- Job: hold the middle of a delivery robot's rear caster bridge at a fixed height above the bottom plate. Two stand on the robot's centre line, 40 mm apart.
- Datum: the plate's top face. The bridge's underside is 43 mm above it.
- Plate and bridge are each 4 mm steel with a 5.5 mm hole on the pillar's axis. Both outer faces can be reached with a key.
- Load: a sill strikes one rear caster with 324 N upward and 144 N sideways. Assume that one pillar may take all of it.
- Room: 25 mm around the axis, before the casters' swing.
- Dry indoor use. 2,000 a year.

The pillar sets a height and takes a modest load, so I turn it from 12 mm round 6061 bar and part it off at 43 mm. Turned end faces keep the bridge parallel to the plate.

Each end has an M5 thread 13 mm deep, so one screw from below and one from above hold it through the 5.5 mm holes. With pilot holes and drill points the two bores use about 36.5 mm, which leaves 6.5 mm of solid metal between them.

At a threaded end the section is 93 mm2, so 324 N gives 3.5 MPa. The sideways 144 N, with both ends held, bends it with 144 x 43/2 = 3,100 N mm, or 19 MPa. Both ends are alike, with 0.5 mm chamfers, so it cannot go in upside down.

The part in FreeCAD (millimetres):

```python
"""Bridge pillar."""

import FreeCAD as App
import Part
from FreeCAD import Vector
from math import radians, tan

PITCH = {3: 0.5, 4: 0.7, 5: 0.8, 6: 1}  # ISO 261 coarse
CASTER_H = 98
PLATE_Z = 51
PLATE_T = 4
FLOOR_Z = PLATE_Z + PLATE_T
PILLAR_D = 12
PILLAR_L = CASTER_H - FLOOR_Z
TAP_DEPTH = 13
PILOT_EXTRA = 4


def tapped_hole(d, depth):
    """A blind thread below z = 0, with its pilot hole and drill point."""
    core, floor = (d - PITCH[d]) / 2, -depth - PILOT_EXTRA
    point = core * tan(radians(31))
    thread = Part.makeCylinder(d / 2, depth, Vector(0, 0, -depth))
    pilot = Part.makeCylinder(core, PILOT_EXTRA, Vector(0, 0, floor))
    tip = Part.makeCone(0, core, point, Vector(0, 0, floor - point))
    return thread.multiFuse([pilot, tip])


def make_bridge_pillar():
    pillar = Part.makeCylinder(PILLAR_D / 2, PILLAR_L)
    rims = [e for e in pillar.Edges if isinstance(e.Curve, Part.Circle)]
    pillar = pillar.makeChamfer(0.5, rims)
    hole = tapped_hole(5, TAP_DEPTH)
    top = hole.translated(Vector(0, 0, PILLAR_L))
    bottom = hole.rotated(Vector(0, 0, 0), Vector(1, 0, 0), 180)
    return pillar.cut(top).cut(bottom)


result = make_bridge_pillar()
Part.show(result)
```
